A screw inside the column raises and lowers the upper arm of our wire EDM. The arm must stay where it is when the motor is off, and there is no brake.

Heights count from the column's top.

- A 7204 bearing, bore 20 mm, sits from +8 to +22.
- A belt pulley, bore 20 mm, stands on its inner ring up to +52. Its M4 set screw is at +41. A locknut M20 x 1, 13 mm high, comes on top.
- The bronze nut is 50 mm long. Its centre travels from -152 to -647.

There is no bearing at the lower end. The motor's 3.5 N m is doubled by the belt, and the drive can put at most 3500 N on the screw. The arm needs about 2 mm/s, and is moved only between jobs. Bellows keep spray away, and the nut is greased monthly. We make 50 machines a year.

Holding without a brake decides the thread. Tr24 x 5 has a lead angle of atan(5 / (π x 21.5)) = 4.2°. Greased steel on bronze, with a friction of 0.1, holds up to about 5.9°, so the arm cannot drive the screw back. The screw then needs only 2 x 60 / 5 = 24 rpm.

It is turned from C45 in one piece, 767 mm long. It hangs from its top: the locknut bears on the pulley's hub, and the hub on the bearing. The arm's weight therefore cannot buckle it, and the lower end can stay free. In the thread's core of 18.5 mm, 3500 N gives 3500 / 269 = 13 N/mm².

The thread ends at -700, which is 28 mm below the nut's lowest face. At +8 the screw steps from 24 to 20 mm, and this shoulder locates the bearing. A flat 1 mm deep and 12 long receives the pulley's set screw, so that its burr cannot jam the pulley on the shaft.

CAD program (build123d, mm):

```python
"""Lift screw. Tr24 x 5, self-locking; it hangs from its bearing"""

from build123d import *

FLAT = 1  # depth of the flat under a set screw
LIFT_D = 24
LIFT_SCREW_L = 700
LIFT_BEARING_Z = 8
BELT_Z = 35
BELT_W = 15
BEARING_204 = (20, 28.6, 47, 14)
CUT = Mode.SUBTRACT
RIGHT = (1, 0, 0)
BACK = (0, 1, 0)
UP = (0, 0, 1)
ACROSS = {"x": (Plane.YZ, RIGHT), "y": (Plane.XZ, BACK), "z": (Plane.XY, UP)}


def wide(size, middle=0):
    return middle - size / 2, middle + size / 2


def outline(points):
    """A closed sketch; a third number rounds that corner."""
    with BuildSketch() as sketch:
        Polygon(*[p[:2] for p in points], align=None)
        for radius in sorted({p[2] for p in points if len(p) > 2}):
            fillet([sketch.vertices().sort_by_distance((*p[:2], 0))[0] for p in points if p[2:] == (radius,)], radius)
    return sketch.sketch


def push(axis, sketch, span, mode=Mode.ADD):
    """Extrudes a sketch over a span of an axis. Its coordinates are y, z across x; x, z across y; x, y across z."""
    plane, way = ACROSS[axis]
    extrude(Pos(Vector(way) * min(span)) * (plane * sketch), abs(span[1] - span[0]), dir=way, mode=mode)


def pads(axis, spans_u, spans_v, span, radius=0, mode=Mode.ADD):
    """A rectangle for each pair of spans, with rounded corners."""
    with BuildSketch() as sketch:
        for u in spans_u:
            for v in spans_v:
                with Locations((sum(u) / 2, sum(v) / 2)):
                    size = abs(u[1] - u[0]), abs(v[1] - v[0])
                    RectangleRounded(*size, radius) if radius else Rectangle(*size)
    push(axis, sketch.sketch, span, mode)


def slab(xs, ys, zs, radius=0, mode=Mode.ADD):
    pads("z", [xs], [ys], zs, radius, mode)


def turned(axis, profile, mode=Mode.ADD):
    """Revolves a profile of (radius, place along the axis) points."""
    plane, about = {"x": (Plane.YX, Axis.X), "y": (Plane.XY, Axis.Y), "z": (Plane.XZ, Axis.Z)}[axis]
    revolve(plane * outline(profile), about, mode=mode)


def stepped(axis, start, steps, lead_in=0.5):
    """A shaft of (diameter, end) steps, with both ends chamfered."""
    profile = []
    for diameter, end in steps:
        profile += [(diameter / 2, start), (diameter / 2, end)]
        start = end
    (r0, first), *middle, (r1, last) = profile
    turned(axis, [(0, first), (r0 - lead_in, first), (r0, first + lead_in), *middle, (r1, last - lead_in), (r1 - lead_in, last), (0, last)])


LIFT_LOCKNUT_Z = BELT_Z + BELT_W + 2

with BuildPart() as part:
    stepped("z", -LIFT_SCREW_L, [(LIFT_D, LIFT_BEARING_Z), (BEARING_204[0], LIFT_LOCKNUT_Z + 15)], 1)
    slab(wide(2 * FLAT, BEARING_204[0] / 2), wide(LIFT_D), (BELT_Z, BELT_Z + 12), mode=CUT)

result = part.part
```
